A servo motor's front bearing must stay put when the shaft is pushed inward with 98 N. This part holds it in its housing.

Take the bearing's rear face as zero. The outer ring is 32 mm across and may be touched only outside 28 mm diameter; the inner ring and an 18 mm shaft collar turn inside that. The aluminium housing's face lies 0.2 mm below zero, give or take the bearing's width tolerance, so the ring stands slightly proud. The housing has three M3 threads on a 41 mm circle, 120° apart, for button-head screws 1.65 mm high.

Behind the part, the winding starts at 3.5 mm and must not be touched. The surrounding frame has a 54 mm bore. The place is dry but may see condensation. Plan for 50,000 pieces a year.

A flat ring is enough, so it is stamped from DC01 sheet and zinc plated against condensation. It measures 48.4 mm outside and 28 mm inside. That gives it a contact band up to 2 mm wide on the bearing's outer ring and keeps it off everything that turns.

It is 1.21 mm thick with plating. With the screw heads that makes 2.86 mm, leaving 0.64 mm to the winding. A much thicker plate would use up that gap.

The ring stands proud of the housing, so the screws pull the plate down past it. Soft steel of this thickness can bow by those tenths and keep pressing on the ring. The 98 N thrust is shared by three screws, about 33 N each plus some prying. Their 3.4 mm holes leave 2 mm of metal to the outer edge.

CAD program (OpenSCAD, mm):

```openscad
// Bearing retainer.

$fn = 96;

M3_CLEAR = 3.4;
RING_RELIEF_D = 28;
RETAINER_D = 48.4;
RETAINER_T = 1.21;
RETAINER_PCD = 41;
RETAINER_SCREWS = [60, 180, 300];

linear_extrude(RETAINER_T)
    difference() {
        circle(d = RETAINER_D);
        circle(d = RING_RELIEF_D);
        for (angle = RETAINER_SCREWS)
            rotate(angle)
                translate([RETAINER_PCD / 2, 0])
                    circle(d = M3_CLEAR);
    }
```
